- Lets the user read an LCD in a mower's control panel, and keeps rain off it.
- Datum: underside of the panel, at the middle of the display opening; z up.
- Panel: plastic sheet 2 mm thick, with an opening of 52 × 24 mm, corners 1.5. The outer surface should be flush, so that water and dirt don't collect.
- Cover below the panel: leaves 64 × 32 mm free round the same centre.
- LCD module: 58 × 29.6 mm, its top at z = -1.7. Nothing may press on it.
- Goes in from below, before the panel is mounted.
- Sunlight, splashing water, a thumb pressing on the middle.
- Quantity: 30,000 a year.

To be flush outside and sealed inside, the window needs a step, so it is moulded rather than cut from sheet. Clear polycarbonate takes a thumb or a knock without cracking. It must be a UV-stabilised grade, because plain polycarbonate yellows and turns brittle in sunlight.

The raised part, 51.8 × 23.8 mm, fills the opening with 0.1 mm on each side and ends level with the panel's top. A flange of 58 × 29.6 mm lies against the panel's underside and gives a bonding land about 3 mm wide all round, which is also the seal. Pressure from outside then loads the bond, so the land runs unbroken.

A solid step would be 3.4 mm thick, and would sink and distort the view. It is hollowed from below, which leaves 1.4 mm in both pane and flange. The flange ends 0.3 mm above the LCD.

The gate sits on the flange's edge, hidden under the panel, so its mark stays out of sight.

The model, in FreeCAD:

```python
"""Display window."""

import math

import FreeCAD as App
import Part
from FreeCAD import Vector

PANEL_THICK = 2
LCD_W = 52
LCD_L = 24
LCD_FRAME, PANE_THICK = (58, 29.6, 1), 1.4  # w, l, r of the LCD and of the flange of the clear window over it


def oblong(w, l, r, z):
    """A closed wire at height z, its corners rounded."""
    arcs = []
    for n, (i, j) in enumerate(((1, 1), (-1, 1), (-1, -1), (1, -1))):
        center = Vector(i * (w / 2 - r), j * (l / 2 - r), z)
        arcs.append(Part.makeCircle(r, center, Vector(0, 0, 1), 90 * n, 90 * (n + 1)))
    edges = []
    for arc, following in zip(arcs, arcs[1:] + arcs[:1]):
        start = arc.valueAt(arc.LastParameter)
        end = following.valueAt(following.FirstParameter)
        edges += [arc, Part.makeLine(start, end)]
    return Part.Wire(edges)


def pad(w, l, z0, z1, r, draft=0.0):
    """A rounded block from z0 to z1; it narrows on the way by the draft."""
    base = oblong(w, l, r, z0)
    if not draft:
        return Part.Face(base).extrude(Vector(0, 0, z1 - z0))
    inset = abs(z1 - z0) * math.tan(math.radians(draft))
    top = oblong(w - 2 * inset, l - 2 * inset, r - inset, z1)
    return Part.makeLoft([base, top], True, True)


frame_w, frame_l, frame_r = LCD_FRAME
window = pad(frame_w, frame_l, -PANE_THICK, 0, frame_r)
window = window.fuse(pad(LCD_W - 0.2, LCD_L - 0.2, 0, PANEL_THICK, 1.6, 1))
window = window.cut(pad(LCD_W - 2 * PANE_THICK, LCD_L - 2 * PANE_THICK, -PANE_THICK, PANEL_THICK - PANE_THICK, 1, 1))

result = window.removeSplitter()
Part.show(result)
```
